This link joins a robot arm's elbow to its forearm roll joint. We need 300 a year. Datum: the roll joint's centre, z along its axis into the link.

- Roll joint: 61.9 mm seat, six radial M3 threads at z = 8. Its motor, 53 mm across, reaches to z = 42.
- Elbow: centre at x = −6.4, z = 208.4, axis along x. The link lies on its +x side. 83.9 mm seat, eight radial M3 threads 8 mm from the centre. Its output, 77 mm across, reaches 38 mm in.
- Both seats start 3 mm from the centres, and their screws keep 30 degrees off the x–z plane.
- Cover rings: 70 and 92 mm outside, 67 and 89 mm inside, to 12.7 and 13.7 mm from the centres, flush with the link.
- The elbow folds 147.8 degrees both ways past the next link, on its −x side.
- A flat cable 26 mm wide runs inside.
- Peak torque: 74 Nm at the elbow, 34 Nm at the roll joint.

The link is a hollow, curved tube between two round seats at right angles. Milling it from solid would waste most of the block, and 300 a year don't pay for a die. It is sand-cast in A356 in one piece with a 3.2 mm wall, then machined at both ends and painted.

The skin starts round at 70 mm, narrows to an oval neck and ends in a 92 mm cup. The neck lies toward +x, so the next link can fold past it. At its narrowest it is about 30 mm deep and 70 mm wide. The elbow's 74 Nm acts across the wide direction and makes roughly 13 MPa, so the neck can be slim and still hold the cable.

The ends are bored to 62 and 84 mm, deep enough for the joints' seats. Outside they are milled down 1.8 mm on the radius, which leaves collars 2.2 mm thick under the cover rings. Countersunk holes take six and eight M3 screws. They start 30 degrees off the neck, so a key can reach them.

The model, in CadQuery:

```python
"""Forearm shell."""

import math
import cadquery as cq

ALONG = (156.4, 128.4, 210.4, 210.4, 208.4, 105.9, 105.9)  # from the axis before, along the upright arm
ASIDE = (0, -5.4, -6.4, -6.4, -6.4, 0, 0)
CLEAR = {2: 2.4, 2.5: 2.9, 3: 3.4, 4: 4.5, 5: 5.5, 6: 6.6}
SUNK_HEAD = 2.24  # ISO 10642, times the thread
RADIAL_Z, RADIAL_GAP = 8, 30  # the radial screws keep this angle from the neck of a link, so that drill and key pass it
COLLAR_END = 3


class Actuator:
    """The sizes of one actuator: those given, and those that follow from them."""

    def __init__(self, skin, half, radial):
        self.skin, self.half, self.radial = skin, half, radial
        self.seat, self.collar = skin - 4, skin - 1.8
        self.head = skin - 2


LARGE = Actuator(skin=46, half=14, radial=8)
SMALL = Actuator(skin=35, half=13, radial=6)
FOREARM_ROWS = ((-35, 55, 35, 49, 35), (-9, 84, 40, 85, 33), (4, 113, 44, 120, 33), (22, 149, 47, 156, 36), (19, 162, 51, 197, 40), (15, 162, 49, 234, 45), (13, 162, 39, 255, 46))
FOREARM = (FOREARM_ROWS, SMALL, LARGE, 4)
SHELL_SECTIONS = 48
SHELL_WALL, SEAT_DEPTH = 3.2, 12
QUARTER = 4 * (math.sqrt(2) - 1) / 3  # handle of a quarter ellipse


def polar(r, angle):
    return r * math.cos(math.radians(angle)), r * math.sin(math.radians(angle))


def around(count, start=0):
    return [start + 360 * k / count for k in range(count)]


def on_rim(r, z, angles):
    """Places round a cylinder; their z points outward."""
    return [cq.Location((0, 0, 0), (0, 0, 1), a) * cq.Location((r, 0, z), (0, 1, 0), 90) for a in angles]


def radial_angles(s):
    return [side + RADIAL_GAP + (180 - 2 * RADIAL_GAP) * k / (s.radial / 2 - 1) for side in around(2) for k in range(s.radial // 2)]


def turned(places, *profile):
    """A turned piece of (r, z) at each place."""
    points = [(0, profile[0][1]), *profile, (0, profile[-1][1])]
    piece = cq.Workplane("XZ").polyline(points).close().revolve(360, (0, 0), (0, 1)).val()
    return cq.Compound.makeCompound([piece.moved(at) for at in places])


def countersunk(places, d, depth):
    """The tool for countersunk holes."""
    head, hole = SUNK_HEAD * d / 2, CLEAR[d] / 2
    return turned(places, (head + 0.5, 0.5), (hole, hole - head), (hole, -depth))


def faired(rows):
    """Fine steps along the smooth curve that the rows steer."""
    mix = lambda *terms: tuple(sum(w * row[i] for w, row in terms) for i in range(5))
    for _ in range(6):
        middles = [mix((0.5, a), (0.5, b)) for a, b in zip(rows, rows[1:])]
        eased = [mix((0.25, a), (0.5, row), (0.25, b)) for a, row, b in zip(middles, rows[1:], middles[1:])]
        rows = [rows[0], *(row for pair in zip(middles, [*eased, rows[-1]]) for row in pair)]
    return rows


def even_ovals(rows, count):
    """Ovals at even steps along the rows: middle, the way to the inner point, and the way to the side."""
    run = [0]
    for a, b in zip(rows, rows[1:]):
        run.append(run[-1] + math.hypot(0.25, math.dist(a[:4], b[:4])) ** 0.5)
    for k in range(count):
        s = run[-1] * k / (count - 1)
        i = min(sum(r <= s for r in run), len(rows) - 1)
        x0, z0, x1, z1, half = (a + (b - a) * (s - run[i - 1]) / (run[i] - run[i - 1]) for a, b in zip(rows[i - 1], rows[i]))
        yield cq.Vector((x0 + x1) / 2, 0, (z0 + z1) / 2), cq.Vector((x0 - x1) / 2, 0, (z0 - z1) / 2), cq.Vector(0, half, 0)


def oval_loft(rows):
    sections = []
    for middle, across, aside in even_ovals(rows, SHELL_SECTIONS):
        ends = [across, aside, -across, -aside, across]
        sections.append(cq.Wire.assembleEdges([cq.Edge.makeBezier([middle + a, middle + a + b * QUARTER, middle + b + a * QUARTER, middle + b]) for a, b in zip(ends, ends[1:])]))
    return cq.Solid.makeLoft(sections)


def inner_loft(rows, wall):
    """The same loft, one wall further in; it ends flat within the seats."""
    rings = [[middle + across * x + aside * y for x, y in (polar(1, a) for a in around(24))] for middle, across, aside in even_ovals(rows, 4 * SHELL_SECTIONS)]
    flat_end = lambda ring: (ring, ring, [p + (ring[6] - ring[18]).cross(ring[0] - ring[12]) for p in ring])
    sections = []
    for before, ring, after in [flat_end(rings[0]), *zip(rings[4::4], rings[5::4], rings[6:-3:4]), flat_end(rings[-1])]:
        points = [p + (after[k] - before[k]).cross(ring[(k + 1) % 24] - ring[k - 1]).normalized() * -wall for k, p in enumerate(ring)]
        sections.append(cq.Wire.assembleEdges([cq.Edge.makeSpline((points + points[:1])[k:k + 7], parameters=list(range(7))) for k in range(0, 24, 6)]))
    return cq.Solid.makeLoft(sections)


def shell_skin(rows, roll, bend, axis):
    length, seam = ALONG[axis], ASIDE[axis] + bend.half
    tube = [(-roll.skin, roll.half + z, roll.skin, roll.half + z, roll.skin) for z in (0, 5, 12)]
    cup = [(seam + near, length - bend.skin, seam + far, length + bend.skin, bend.skin) for near, far in ((4, 15), (2, 7), (0, 0))]
    return faired([*tube, *rows, *cup])


def shell_ends(roll, bend, axis):
    """The two actuators of a shell and their frames, whose z points into the shell."""
    return (roll, cq.Location()), (bend, cq.Location((ASIDE[axis], 0, ALONG[axis]), (0, 1, 0), 90))


def make_shell(rows, roll, bend, axis):
    """A hollow link from a roll actuator to a bend actuator. A collar at each end takes the radial screws under the cover ring."""
    skin = shell_skin(rows, roll, bend, axis)
    shell = cq.Workplane(obj=oval_loft(skin)).cut(inner_loft(skin[64:-80], SHELL_WALL))
    for s, end in shell_ends(roll, bend, axis):
        collar = turned([end], (s.collar - 0.3, COLLAR_END), (s.collar, COLLAR_END + 0.3), (s.collar, s.half))
        seat = turned([end], (s.seat + 0.5, COLLAR_END), (s.seat, COLLAR_END + 0.5), (s.seat, s.half + SEAT_DEPTH))
        screws = countersunk([end * at for at in on_rim(s.head, RADIAL_Z, radial_angles(s))], 3, 3)
        shell = shell.union(collar).cut(seat).cut(screws)
    return shell


result = make_shell(*FOREARM)
```
